Dirt must stay out of a prosthetic hand's knuckles while four fingers swing through 90°. From the common knuckle shaft (x toward the palm, z toward the fingertips, y from the wrist's axis), the metal inside reaches out to a radius of 16.7 mm and from y −44 to 31.5, but from z −9.4 to −12 its front stands at x 13.8, up to 18.3 mm from the shaft, and below that the motors' block reaches x 16; the fingers' sleeves sweep round outside at 19 mm. Each finger passes through as a blade 3 mm thick, 4.5 mm to each side of its own line, at y −38.5, −19, 6.5 and 26. The part's rim lies inside the hand's two shells, in a slanting plane through (7, −6, −17.5), normal to (0.22, 0.1, 1). The shells run on 2 to 10 mm past this plane, and just above it they trap the part in a groove 1.7 high and, from the part's face, 0.7 deep. A Ø6 screw post stands on the index side at x 2.5, z −15. The part must be replaceable, and 25 are wanted a year.

Only 2.3 mm lie between the metal and the sweeping sleeves, and the part has to go on over the blades. A silicone skin, 1.2 mm thick, does both. It is pressed in a mould, over a core whose blades leave the slots.

Where the fingers sweep, the skin is a barrel about the shaft, 18.5 mm in radius. Because it is round about the fingers' own axis, its gap stays the same through the whole swing: 0.5 mm to the sleeves, and 0.6 mm to the metal's upper front corner. Below the fingers' sweep the skin steps out in a shoulder, which clears the top of the motors' block by 0.6 mm. Just above that block, from z −10.4 to −11.4, a round inside would come in as far as x 13 and foul the metal, which stands at x 13.8. So from z −9.9 down to the shoulder's underside, the inside is cut back to x 14.2, which leaves a gap of 0.4 mm and still 1.2 mm of skin.

Four slots, 3.8 mm wide, give each blade 0.4 mm on either side. They start 5 mm behind the shaft and run down the palm side to the rim. They don't keep dirt out: ahead of a straight finger each slot stands open, 3.8 mm wide, for some 30 mm round the barrel. So the cover alone misses the need, and the hand is supplied with closed gloves of nitrile, 0.1 mm thick, to be worn over it wherever there is dirt. Even folded double, a glove takes only 0.2 of the 0.5 mm between skin and sleeves. A torn one must be changed. A bead, 0.6 mm proud and 1.5 mm high, lies in the shells' groove, so no glue is needed and the cover can be changed. A notch clears the screw post. Shallow furrows, 1.6 mm wide, run on between the fingers.

The model, in CadQuery:

```python
"""Knuckle cover. The origin is the wrist's pivot; the knuckle shaft lies at x = -7, z = 100."""

import math
import cadquery as cq

KNUCKLE_X, KNUCKLE_Z = -7, 100
INDEX_Y, FINGER_PITCH = -35.5, 19.5
CORE_T = 3
CORE_OFFSET = 3
CORE_SIDES = (-1, -1, 1, 1)
FINGER_Y = [INDEX_Y + k * FINGER_PITCH for k in range(4)]
CORE_Y = [y + s * CORE_OFFSET for y, s in zip(FINGER_Y, CORE_SIDES)]
KNUCKLE_R = 18.5
SKIN = 1.2
FURROW = (1.6, 0.4)
KNUCKLE_ROWS = [(73, -18.1, 15.4, -44.9, 32.9, 3.65), (80, -18.1, 15.1, -45.1, 33.1, 3.7), (88, -18, 14.1, -45.1, 33.1, 3.7), (96, -17.7, 13.3, -45.1, 33.1, 3.7), (102, -19, 13.5, -46, 34, 4),
                (108, -19, 13.5, -46, 34, 4.4), (114, -17.5, 13.5, -45.5, 33, 4.8), (121, -15, 13.5, -44, 31.5, 4.8)]
KNUCKLE_RIM, BEAD = cq.Plane((0, -6, 82.5), normal=(0.22, 0.1, 1)), (0.6, 1.5)


def block(x0, x1, y0, y1, z0, z1):
    return cq.Workplane("XY").box(x1 - x0, y1 - y0, z1 - z0, centered=False).translate((x0, y0, z0))


def hoop(points):
    edge = cq.Edge.makeSpline(points, periodic=True, parameters=list(range(len(points) + 1)))
    return cq.Wire.assembleEdges([edge])


def oval(z, x0, x1, y0, y1, n, mid, count=24):
    """Points round a section: n is 2 for an ellipse, and more for a fuller one."""
    points = []
    for k in range(count):
        angle = math.radians(45 + 360 * k / count)
        u, v = math.cos(angle), math.sin(angle)
        size = (abs(u) ** n + abs(v) ** n) ** (1 / n)
        u, v = u / size, v / size
        points.append(cq.Vector(mid + u * (x1 - mid if u > 0 else mid - x0), (y0 + y1) / 2 + v * (y1 - y0) / 2, z))
    return points


def even(rows, count):
    """Rows at even steps, on curves through the given ones that never overshoot them."""
    steps = [math.hypot(b[0] - a[0], max(abs(v - u) for u, v in zip(a[1:5], b[1:5]))) for a, b in zip(rows, rows[1:])]
    rates = [[(v - u) / h for u, v in zip(a, b)] for a, b, h in zip(rows, rows[1:], steps)]
    slopes = [rates[0], *([2 * p * q / (p + q) if p * q > 0 else 0 for p, q in zip(a, b)] for a, b in zip(rates, rates[1:])), rates[-1]]
    out = []
    for i in range(count):
        s, k = i * sum(steps) / (count - 1), 0
        while k < len(steps) - 1 and s > steps[k]:
            s, k = s - steps[k], k + 1
        t, h = s / steps[k], steps[k]
        out.append([(1 + 2 * t) * (1 - t) ** 2 * a + t * (1 - t) ** 2 * h * p + t * t * (3 - 2 * t) * b + t * t * (t - 1) * h * q
                    for a, b, p, q in zip(rows[k], rows[k + 1], slopes[k], slopes[k + 1])])
    return out


def inset(rows, wall):
    """The rows of the room inside a wall; it runs 1 past both ends."""
    rows, out = [(*r, (r[1] + r[2]) / 2) for r in rows], []
    for k, row in enumerate(rows):
        a, b = rows[max(k - 1, 0)], rows[min(k + 1, len(rows) - 1)]
        flare = [(b[i] - a[i]) / (b[0] - a[0]) * (-1) ** i for i in range(1, 5)]
        shift = wall * math.sin(math.atan(sum(flare) / 4))
        if wall and k in (0, len(rows) - 1):
            shift = 1 if k else -1
        out.append((row[0] + shift, *(row[i] + (s * shift - wall * math.hypot(1, s)) * (-1) ** i for i, s in enumerate(flare, 1)), *row[5:]))
    return out


def body(rows, wall=0, count=16):
    """A smooth solid along Z, or the room inside it."""
    return cq.Workplane(obj=cq.Solid.makeLoft([hoop(oval(*row)) for row in even(inset(rows, wall), count)]))


def knuckle_body(wall=0):
    """The knuckles: a barrel about their shaft, which the fingers sweep."""
    barrel = cq.Plane((KNUCKLE_X, 60, KNUCKLE_Z), (0, 0, -1), (0, -1, 0))
    # The second block reaches past the round only inside the skin, where it clears the metal above the motors
    return (
        cq.Workplane(barrel)
        .circle(KNUCKLE_R - wall)
        .extrude(120)
        .union(block(-30, 30, -60, 60, 60, KNUCKLE_Z - 10.2 - wall))
        .union(block(-30, KNUCKLE_X + 14.2, -60, 60, 60, KNUCKLE_Z))
        .intersect(body(KNUCKLE_ROWS, wall, count=14))
    )


def knuckle_slots():
    """They stand open ahead of a straight finger: where there is dirt, a glove is worn over the hand."""
    return [*(block(KNUCKLE_X - 5, 20, y - CORE_T / 2 - 0.4, y + CORE_T / 2 + 0.4, 70, 125) for y in CORE_Y),
            block(-7.8, -1.2, -50, -40, 70, 88.3).edges("|Y").fillet(3)]


def knuckle_furrows():
    """They run on from between the fingers, over the knuckles."""
    half, under = FURROW[0] / 2, knuckle_body(FURROW[1])
    return [block(-25, 15, y - half, y + half, KNUCKLE_Z + 3, 125).edges("|X").fillet(half - 0.1).cut(under)
            for y in (y + FINGER_PITCH / 2 for y in FINGER_Y[:-1])]


def knuckle_bead():
    """The rim by which the shells trap the knuckle cover."""
    return body(KNUCKLE_ROWS[:4], -BEAD[0], count=5).intersect(cq.Workplane(KNUCKLE_RIM).circle(65).extrude(BEAD[1]))


openings = [solid for tool in [*knuckle_slots(), *knuckle_furrows()] for solid in tool.solids().vals()]

cover = (
    knuckle_body()
    .union(knuckle_bead())
    .cut(knuckle_body(SKIN))
    .split(cq.Face.makePlane(200, 200, KNUCKLE_RIM.origin, KNUCKLE_RIM.zDir))
    .solids(">Z")
    .clean()
    .cut(cq.Workplane("XY").newObject(openings))
)

result = cover
```
